Design the cushion between a child's upper back and the rigid back of a walking exoskeleton.

Heights are above the hip axis, widths from the middle. The rigid face is flat, but for a window 36 mm wide and at least 6 mm deep, which runs down its middle from height 366, and four screw heads 3 mm high at ±32 mm, heights 350 and 412, and smaller ones near its edge. From height 246 it is 98 mm wide to each side, growing to 116 at 300, and it ends at 439. Below 246 only an 84 mm wide plate carries on down. Two standoffs, 8 mm across flats and 20 mm long, rise from it at ±34 mm, height 332. They take the shoulder straps' screws, and a cloth yoke lies across their ends. Over the yoke come the straps and a foam liner, each 5 mm thick; the screws' heads lie in holes of the liner, 1 mm below its face. The waist corset ends at height 202.

In a caught stumble the back leans on it with up to 500 N. It is worn against clothing for 2.5 hours at a time. Yearly quantity: 60.

Foam 20 mm thick gives way over the screw heads of the rigid face. The yoke lies flat over it, but for a dip at each standoff once the shorter ones asked for below are fitted; there the shoulder screws clamp on metal. Faced with cloth, it is comfortable against clothing.

It runs from 206 mm, just above the corset, to 385 mm, and is 196 mm across at its widest. That is about 320 cm², but the window and the open sides below 246 mm leave only about 230 cm² of it backed, so 500 N presses with 22 kPa. The sides narrow to 160 mm at the bottom, where the rigid face behind has ended. The outer corners are rounded from 14 to 60 mm so that no edge digs in. The top edge has a shallow notch in the middle.

Two 16 mm holes clear the standoffs, whose corners measure about 9 mm, so the foam can shift under load without tearing on them. Everything is a straight cut through one sheet, so no moulding is needed.

With the 20 mm standoffs, which are level with the foam, the pad doesn't keep the child's back off the shoulder screws. The standoffs don't give, and once pad and liner are squeezed by 1 mm of their 25, the screws' heads press on the back. The harness's designer is therefore asked for standoffs of 10 mm, which sink the heads 11 mm below the liner's face, and for screws of 12 mm instead of 16, so that they don't bottom in them. Until these are fitted, no child may wear the pad. The pad is of a closed-cell foam that gives no more than a fifth at 22 kPa, and the same is asked for the liner: that is 4 mm and 1 mm. The screws draw the straps 10 mm into the pad, but still clamp on metal.

That leaves the heads 6 mm clear of the back if the load spreads evenly. It won't quite: at the screws, straps and liner together stand 10 mm above the pad's sides, so the back leans harder there. Standoffs of 15 mm would leave only 1 mm for that. With 10 mm the heads lie 1 mm deeper than the pad's sides, so a flat back meets the sides first, but a rounded one may not. Before a child wears it, the finished back must be pressed with 500 N through a form of a child's back. If the heads touch the form, the foam must be firmer or the standoffs shorter still.

The model, in build123d:

```python
"""Back pad."""

import math
from collections import namedtuple
from build123d import *

BACK_PAD_T = 20  # closed-cell foam; it needs shoulder standoffs of 10, not 20, so that their screws' heads lie deep
BACK_PAD_Z = (206, 385)
BACK_PAD_HALF = 98
SHOULDER_SCREW = (34, 332)


def both_sides(x, y):
    return [(-x, y), (x, y)]


LEFT = (0, 1, 0)
RIGHT = (0, -1, 0)


def outline(*corners):
    """A closed sketch through (x, y) or (x, y, corner radius)."""
    with BuildSketch() as sketch:
        with BuildLine():
            Polyline(*[c[:2] for c in corners], close=True)
        make_face()
        for x, y, radius in (c for c in corners if len(c) == 3 and c[2]):
            fillet(sketch.vertices().sort_by_distance((x, y, 0))[0], radius)
    return sketch.sketch


def mirrored_outline(*corners):
    """The same, from its half at positive x."""
    return outline(*corners, *[(-c[0], *c[1:]) for c in reversed(corners) if c[0]])


def patch(xs, ys, radius=0):
    """A rectangle between two x and two y."""
    return outline(*[(x, y, radius) for x, y in ((min(xs), min(ys)), (max(xs), min(ys)), (max(xs), max(ys)), (min(xs), max(ys)))])


def discs(d, points=((0, 0),)):
    with BuildSketch() as sketch:
        with Locations(*points):
            Circle(d / 2)
    return sketch.sketch


def pad(sketch, span, plane=Plane.XY, mode=Mode.ADD):
    """Extrudes a sketch between two heights over a plane."""
    return extrude(plane.offset(min(span)) * sketch, amount=abs(span[1] - span[0]), dir=plane.z_dir, mode=mode)


Blank = namedtuple("Blank", "flat t steps both", defaults=((), False))


def k_factor(radius, t):
    return 0.38 if radius <= t else 0.43 if radius <= 3 * t else 0.5


def developed(steps, t):
    """Length of straights and bends in the flat."""
    return sum(math.radians(abs(s[0])) * (s[1] + k_factor(s[1], t) * t) if isinstance(s, tuple) else s for s in steps)


def pierced(sketch, *openings):
    with BuildSketch() as flat:
        add(sketch)
        add(list(openings), mode=Mode.SUBTRACT)
    return flat.sketch


BACK_PAD_EDGE = [(BACK_PAD_HALF - 18, BACK_PAD_Z[0], 14), (BACK_PAD_HALF, BACK_PAD_Z[0] + 70, 60), (BACK_PAD_HALF, BACK_PAD_Z[1] - 30, 30),
                 (BACK_PAD_HALF - 22, BACK_PAD_Z[1], 14), (20, BACK_PAD_Z[1], 8), (12, BACK_PAD_Z[1] - 16, 8)]


def back_pad_blank():
    return Blank(pierced(mirrored_outline(*BACK_PAD_EDGE), discs(16, both_sides(*SHOULDER_SCREW))), BACK_PAD_T)


blank = back_pad_blank()

place, sections = Location(), []
for k, step in enumerate(blank.steps):
    span = developed(blank.steps[:k], blank.t), developed(blank.steps[: k + 1], blank.t)
    with BuildSketch() as strip:
        add(blank.flat)
        add(patch(span, (-999, 999)), mode=Mode.INTERSECT)
    with BuildPart() as section:
        if isinstance(step, tuple):
            box, centre = strip.sketch.bounding_box(), blank.t + step[1] if step[0] > 0 else -step[1]
            revolve(Plane.YZ * patch((box.min.Y, box.max.Y), (0, blank.t)), Axis((0, 0, centre), RIGHT if step[0] > 0 else LEFT), abs(step[0]))
            onward = Pos(0, 0, centre) * Rot(0, -step[0], 0) * Pos(0, 0, -centre)
        else:
            pad(Pos(-span[0], 0) * strip.sketch, (0, blank.t))
            onward = Pos(step, 0, 0)
    sections.append(place * section.part)
    place *= onward
with BuildPart() as body:
    add(sections) if sections else pad(blank.flat, (0, blank.t))
    if blank.both:
        mirror(about=Plane.YZ)

result = body.part
```
